This plate closes the rear of a robot joint's motor and carries the rotor's rear bearing. Datum: z = 0 on the motor housing's rear face, +z into the motor.

- Motor housing: 76.04 mm bore; M3 screws on 84 mm, at 45, 135, 225, 240, 300 and 315°.
- Ball bearing, 42 × 7 mm, from z = −2 to 5, true to that bore and held by retaining compound. The motor's windings round it have a 49.5 mm bore and end at z = 2.5. The stator's core and the rotor start at z = 6.5, but for the rotor's hub, 32.2 mm across, which meets the bearing's inner ring at z = 5.
- Brake behind: three M3 on 68 mm, first at 0°; 1.8 N m.
- Five M3 heads further in, on 87 mm at 22.5, 90, 157.5, 202.5 and 337.5°, are reached from behind.
- Motor leads come out at 270°, 42 mm from the axis, from a block 9.6 mm wide.
- The unit slides through a 94 mm bore.
- Heat from the electronics behind goes into this plate.
- Three for each arm, 600 a year.

The rotor's air gap depends on the rear bearing running true to the stator, so the plate centres itself in the same housing bore that holds the stator. A 76.03 mm spigot does that, turned together with the bearing seat. 6061 suits it, since the plate also has to spread heat.

The rim is 93 mm across and 3 mm thick, and slides through the 94 mm bore. The spigot is 1.5 mm high and stays 1 mm clear of the windings. It also thickens the plate to 4.5 mm just where the brake's M3 threads lie.

The bearing needs more depth than that, so a boss 47 mm across reaches 5 mm into the motor. It clears the windings by 1.25 mm all round, ends 1.5 mm short of the stator's core and the rotor, and leaves a 2.5 mm wall. Retaining compound holds the bearing in its 42.02 mm seat. A thin lip, 0.2 mm behind the bearing, stops it if the bond lets go.

Five notches in the rim, 5.8 mm wide, let the motor's screws and key pass. A 10 mm one passes the leads.

The part in build123d (millimetres):

```python
"""Large end plate. The brief's datum, the motor housing's rear face, lies at z = -52.5 here; +z points the same way."""

from math import cos, radians, sin
from types import SimpleNamespace as Sizes
from build123d import *

BOND = 0.04
EDGE = 0.3
REGISTER = 0.01  # H6/h6: each seat that centres a part of a reducer, or a bearing that carries one
CLEAR = {2: 2.4, 2.5: 2.9, 3: 3.4, 4: 4.5, 5: 5.5, 8: 9}
HEAD = {2: 3.8, 2.5: 4.5, 3: 5.5, 4: 7, 5: 8.5}
SEAL_WIDTH = 4
PILOT_LIP = 1.5
HUB_DEPTH = 2
PLATE_RIM = 3
BOARD = 1.6
STUD = 8
PILLAR_THREAD = STUD - PLATE_RIM + 1.2
HEAD_HEIGHT = 3
HEAD_GAP = 0.5
HEAD_ANGLES = ((0, 180), (135,))
MOTOR_FLANGE = Sizes(thick=4, angles=(22.5, 90, 157.5, 202.5, 337.5))  # uneven, so that the motor fits one way only
BRIDGE = Sizes(width=50, foot=4.2, well=6.5, start=17, clear=1, gap=0.7, pad=0.8, pad_width=33, pad_length=19, pins=(5, 13), screw=(3, 12), screw_angle=30)


class Drive(Sizes):
    """One size of cartridge. z = 0 is the face that it is bolted on, +z points to its output, +x to its bus plugs.
    Bearings are (bore, outside, width), bolt circles (diameter, count, first angle), screws (thread, length)."""

    def __init__(self, **sizes):
        super().__init__(**{"barrel": sizes["body"], "shares": None, **sizes})
        self.race_top = self.flange + self.roller[2] - 0.5
        self.inner_top = self.flange + self.roller[2]
        self.face = self.inner_top + self.output_thick
        self.cup_top = self.inner_top - HUB_DEPTH
        self.spline_top = self.cup_top - self.cup_length
        self.spline_back = self.spline_top - self.spline_width
        self.cam_top = self.spline_back + self.cam_width
        self.seal_back = self.spline_back - SEAL_WIDTH
        self.wall = self.seal_back - 1 - self.bearing[2]
        self.stack_top = self.wall - 1 - self.end_turns
        self.stack_back = self.stack_top - self.stack
        self.stator_back = self.stack_back - self.end_turns
        self.back = self.stator_back - 1 - PILOT_LIP
        self.plate_back = self.back - PLATE_RIM
        self.rear_top = self.plate_back + 1 + self.bearing[2]
        self.brake_back = self.plate_back - self.brake_width
        self.shaft_back = self.brake_back - 1.5
        self.track = self.brake_back - 3.5
        self.board_under = self.track - HEAD_GAP - HEAD_HEIGHT
        self.board_top = self.board_under - BOARD
        self.gear_back = self.spline_back - self.floor
        self.motor_thread = self.motor_screw[1] - MOTOR_FLANGE.thick + 0.8
        self.waist = (self.stator + 5, self.back + PILLAR_THREAD + 3, self.gear_back - MOTOR_FLANGE.thick)
        self.heads = [(radius, angle) for radius, angles in zip(self.tracks, HEAD_ANGLES) for angle in angles]
        self.pillars = (2 * self.lead_radius, 4, 45)
        self.keepers = (self.mount[0], 2, 0)
        self.keeper_thread = min(self.flange, 3 * self.keeper_screw[0])
        self.case_dowel = (self.mount[0], 1, 90)


LARGE = Drive(
    name="Large", body=94, flange=5, mount=(102, 12, 15), mount_screw=(4, 35), keeper_screw=(3, 25),
    roller=(68, 110, 21), race=86, roller_size=5, lip=92, output_seal=94,
    output=88, output_thick=8, ring=(77, 12, 0), ring_screw=(4, 10), link=(77, 12, 15), link_screw=(5, 16), web=8.5, dowel=28.5,
    cup=63, cup_length=24, boss=48, boss_thick=5, cup_bolts=(38, 12, 15), cup_screw=(5, 14),
    spline=85, spline_width=10, spline_bolts=(75, 12, 15), spline_screw=(4, 16),
    cam_width=9, cam_bolts=(38.5, 4, 45), cam_screw=(3, 12), tube=25, cam_bore=32, seal=(45, 52), bearing=(30, 42, 7),
    floor=9.5, nose=66, motor_flange=93.5, motor_circle=87, motor_screw=(3, 10),
    stator=76, air_gap=48, stack=19, end_turns=4, lug=10, lead_radius=42,
    brake=76, brake_width=13, brake_bolts=(68, 3, 0), brake_screw=(3, 16), shank=23, tube_bore=20, tube_mouth=22, tube_press=0.06,
    tracks=(16.5, 23), board=92, board_flat=34.5, post=6, guide_screw=(3, 5),
    plugs={"bore": (23, 8), "link": (23, -8), "motor": (0, -26), "brake": (0, 30), "light": (9, 19), "sensor": (-20.5, -33.5)})
SMALL = Drive(
    name="Small", body=68, flange=4, mount=(74, 8, 22.5), mount_screw=(3, 30), keeper_screw=(2.5, 20),
    roller=(47, 80, 17), race=61, roller_size=4, lip=66, output_seal=68,
    output=63, output_thick=6.5, ring=(54, 8, 0), ring_screw=(3, 8), link=(54, 8, 22.5), link_screw=(4, 10), web=4, dowel=19.5,
    cup=44, cup_length=20, boss=33, boss_thick=4, cup_bolts=(25, 8, 22.5), cup_screw=(4, 10),
    spline=60, spline_width=6.5, spline_bolts=(54, 8, 22.5), spline_screw=(3, 12),
    cam_width=7, cam_bolts=(25.5, 4, 45), cam_screw=(2, 10), tube=15, cam_bore=21, seal=(30, 37), bearing=(20, 27, 4),
    floor=7, nose=47, motor_flange=67.5, motor_circle=62, motor_screw=(2.5, 8),
    stator=50, air_gap=32, stack=14, end_turns=3.5, lug=8, lead_radius=29,
    brake=48, brake_width=11, brake_bolts=(42, 3, 0), brake_screw=(2.5, 12), shank=14, tube_bore=11, tube_mouth=11.5, tube_press=0.05,
    tracks=(12, 18), board=66, board_flat=31, post=3, guide_screw=(3, 12),
    plugs={"bore": (19, 8), "link": (19, -6), "motor": (0, -17.5), "brake": (0, 19)})
UP, DOWN = (Align.CENTER, Align.CENTER, Align.MIN), (Align.CENTER, Align.CENTER, Align.MAX)


def polar(diameter, count, first=0):
    """The centres of a bolt circle."""
    return [(diameter / 2 * cos(a), diameter / 2 * sin(a)) for a in (radians(first + 360 * k / count) for k in range(count))]


def outline(corners):
    """Points (radius, z) of a turned section whose corners are (diameter, z) or (diameter, z, chamfer)."""
    spots, points = [Vector(c[0] / 2, c[1]) for c in corners], []
    for k, corner in enumerate(corners):
        ways = [(spots[n % len(spots)] - spots[k]).normalized() * corner[2] for n in (k - 1, k + 1)] if len(corner) > 2 else [Vector()]
        points += [((spots[k] + way).X, (spots[k] + way).Y) for way in ways]
    return points


def section(corners):
    with BuildSketch(Plane.XZ) as half:
        Polygon(*outline(corners), align=None)
    return half.sketch


def turn(corners, on=Plane.XY, mode=Mode.ADD):
    revolve(on * section(corners), Axis(on.origin, on.z_dir), mode=mode)


def level(z):
    return Plane.XY.offset(z)


def drill(on, spots, size, depth):
    """Holes from a plane; a negative depth goes along its normal."""
    with Locations(on), Locations(*spots):
        Cylinder(size / 2, abs(depth), align=DOWN if depth > 0 else UP, mode=Mode.SUBTRACT)


def motor_screws(u):
    return [polar(u.motor_circle, 1, angle)[0] for angle in MOTOR_FLANGE.angles]


def screw_ways(u):
    """Notches in the motor's rear rim and end plate, through which its screws and their key pass."""
    with BuildSketch() as ways:
        for x, y in motor_screws(u):
            SlotCenterPoint((1.1 * x, 1.1 * y), (x, y), HEAD[u.motor_screw[0]] + 0.3)
    return ways.sketch


def bridge_screws(u):
    """Where the heat bridge is screwed through the end plate; the small drives need none."""
    return [] if u is SMALL else [polar(u.pillars[0], 1, side * BRIDGE.screw_angle - 90)[0] for side in (1, -1)]


def end_plate_section(u):
    """Its spigot centres the rear bearing in the housing bore that holds the stator."""
    seat, spigot, pilot, floor = u.bearing[1] + BOND / 2, u.stator + BOND - REGISTER, u.back + PILOT_LIP, u.plate_back + 0.8
    return [(seat, u.rear_top, EDGE), (u.air_gap - 1, u.rear_top), (u.air_gap - 1, pilot), (spigot, pilot, EDGE), (spigot, u.back),
            (u.body - 1, u.back, EDGE), (u.body - 1, u.plate_back, EDGE), (seat - 2.5, u.plate_back), (seat - 2.5, floor), (seat, floor)]


u = LARGE

with BuildPart() as plate:
    turn(end_plate_section(u))
    drill(level(u.plate_back), polar(*u.pillars) + bridge_screws(u), CLEAR[3], -PLATE_RIM)
    drill(level(u.plate_back), polar(*u.brake_bolts), u.brake_screw[0], -PLATE_RIM - PILOT_LIP)
    with BuildSketch(level(u.plate_back)):  # way for the motor leads
        SlotCenterPoint((0, -u.body / 2 - u.lug), (0, -u.lead_radius - 1), u.lug)
    extrude(amount=PLATE_RIM + PILOT_LIP, mode=Mode.SUBTRACT)
    extrude(level(u.plate_back) * screw_ways(u), PLATE_RIM, mode=Mode.SUBTRACT)

result = plate.part
```
